Please design the rear half of a touch guard for a valve block at 80 °C; its surface must stay under 60 °C. Sizes count from the block's middle, seen from the front.

The block is 84 mm long and 35 mm square. Each end carries a 30 mm square valve flange and, farther out, a 40 mm hand grip that moves in to 52.5 mm. A plenum rises 6.25 mm right of the middle, 38 mm across at 26 mm height. A thermal cut-out, 20 mm left and 8 mm down, reaches 36.5 mm back; a pin must reach its reset button. The leads leave through an M12 cable gland that stands 18 mm out. A post stands 75 mm back.

The front half's four 2.9 mm tapping screws, 46 mm out and 20.5 mm up or down, enter 8 mm past the middle plane, where the halves meet.

Users pull the block down by the guard with 90 N, onto a 45 mm wide rubber pad. 20 a year.

Twenty a year pay for no mould, so the shell is printed in PA12 powder.

The wall is 2 mm, but 1.2 mm along the back's rounded rim, where the inside corner is sharp. That leaves 6.5 mm of air above and below the block. If that gap passes 5 W/m²K and the outside sheds 10, the surface settles a third of the way from 20 to 80 °C, at 40 °C; this is to be measured. At the block's corners, posts bridge the gap: 8.3 mm of PA12, at up to 0.25 W/mK, passes 30 W/m²K. Only 4 mm of a post's 12.5 mm width lies over the block, but the next 5 mm lie 0.5 mm from the valve flange, which is about as warm; that air and 10.5 mm of PA12 pass 17 W/m²K. Over the whole width this makes 16 W/m²K. The surface there settles at about 57 °C if the heat spreads over the whole width, and at 65 °C over the block if it does not spread. The 60 °C limit is therefore not yet shown to be met over the posts, and the surface must be measured there too.

The back lies at 44 mm, which leaves 5.5 mm behind the cut-out for wires. The gland's 12.4 mm hole is 38 mm to the right; the gland then ends 13 mm short of the post. A 3 mm hole faces the reset button.

Four posts are notched round the block's corners with 0.2 mm play. If this half took the whole 90 N, two posts would bear on 140 mm², or 0.6 MPa. The posts also take the screws, in 2.3 mm pilot holes. Half-round openings clear grips and plenum by 1 mm. The flat underside lands on the pad.

The part in CadQuery (millimetres):

```python
"""Back guard. It carries the leads' gland; a pin through the small hole resets the cut-out."""

import cadquery as cq

MANIFOLD_W, MANIFOLD_END = 35, 42
OUTLET_PITCH = 12.5
FEED_CUTOUT_X, FEED_CUTOUT_BELOW = -20, 8
GUARD_END, GUARD_TOP, GUARD_FRONT, GUARD_BACK = 57.5, 26, 26, 44
GUARD_WALL, GUARD_R, GUARD_PLAY = 2, 4, 0.2
GUARD_KNOB_HOLE, GUARD_PLENUM_HOLE, GUARD_RESET_HOLE = 42, 40, 3
GUARD_POST_X, GUARD_POST_Z, GUARD_POST_W = 38, 15.5, 12.5
GUARD_SCREW_X, GUARD_SCREW_Z, GUARD_SCREW_PILOT, GUARD_SCREW_PILOT_DEPTH = 46, 20.5, 2.3, 10  # ISO 7049
FEED_GLAND_X, FEED_GLAND_HOLE = 38, 12.4


def guard_screws():
    return [(x * GUARD_SCREW_X, z * GUARD_SCREW_Z) for x in (-1, 1) for z in (-1, 1)]


def guard_half(side):
    """The guard toward -y or +y of the valves' axis. Four posts hold it by the block's corners; only knobs, glands and plenum come through."""
    block = MANIFOLD_W + 2 * GUARD_PLAY
    depth = GUARD_FRONT + GUARD_BACK - 2 * GUARD_WALL
    inside = cq.Workplane("XZ", origin=(0, GUARD_BACK - GUARD_WALL, 0))
    posts = (
        inside.rarray(2 * GUARD_POST_X + GUARD_POST_W, GUARD_POST_Z + GUARD_TOP, 2, 2)
        .rect(GUARD_POST_W, GUARD_TOP - GUARD_POST_Z)
        .extrude(depth)
    )
    cavity = (
        cq.Workplane("XZ", origin=(0, GUARD_BACK - GUARD_WALL, 0))
        .rect(2 * (GUARD_END - GUARD_WALL), 2 * (GUARD_TOP - GUARD_WALL))
        .extrude(depth)
        .edges("|Y")
        .fillet(GUARD_R - GUARD_WALL)
        .cut(posts)
    )
    half = (
        cq.Workplane("XY", origin=(0, (GUARD_BACK - GUARD_FRONT) / 2, 0))
        .box(2 * GUARD_END, GUARD_FRONT + GUARD_BACK, 2 * GUARD_TOP)
        .edges()
        .fillet(GUARD_R)
        .cut(cavity)
        .cut(cq.Workplane("XY").box(2 * (MANIFOLD_END + GUARD_PLAY), block, block))
    )
    for x in (-GUARD_END, GUARD_END):
        half = half.cut(
            cq.Workplane("YZ", origin=(x, 0, 0)).circle(GUARD_KNOB_HOLE / 2).extrude(GUARD_R, both=True)
        )
    half = half.cut(
        cq.Workplane("XY").center(OUTLET_PITCH / 2, 0).circle(GUARD_PLENUM_HOLE / 2).extrude(GUARD_TOP)
    )
    return half.intersect(
        cq.Workplane("XZ").rect(4 * GUARD_END, 4 * GUARD_TOP).extrude(-side * 2 * GUARD_BACK)
    )


guard = (
    guard_half(1)
    .copyWorkplane(cq.Workplane("XZ"))
    .pushPoints(guard_screws())
    .hole(GUARD_SCREW_PILOT, GUARD_SCREW_PILOT_DEPTH)
    .pushPoints([(FEED_GLAND_X, 0)])
    .hole(FEED_GLAND_HOLE)
    .pushPoints([(FEED_CUTOUT_X, -FEED_CUTOUT_BELOW)])
    .hole(GUARD_RESET_HOLE)
)

result = guard
```
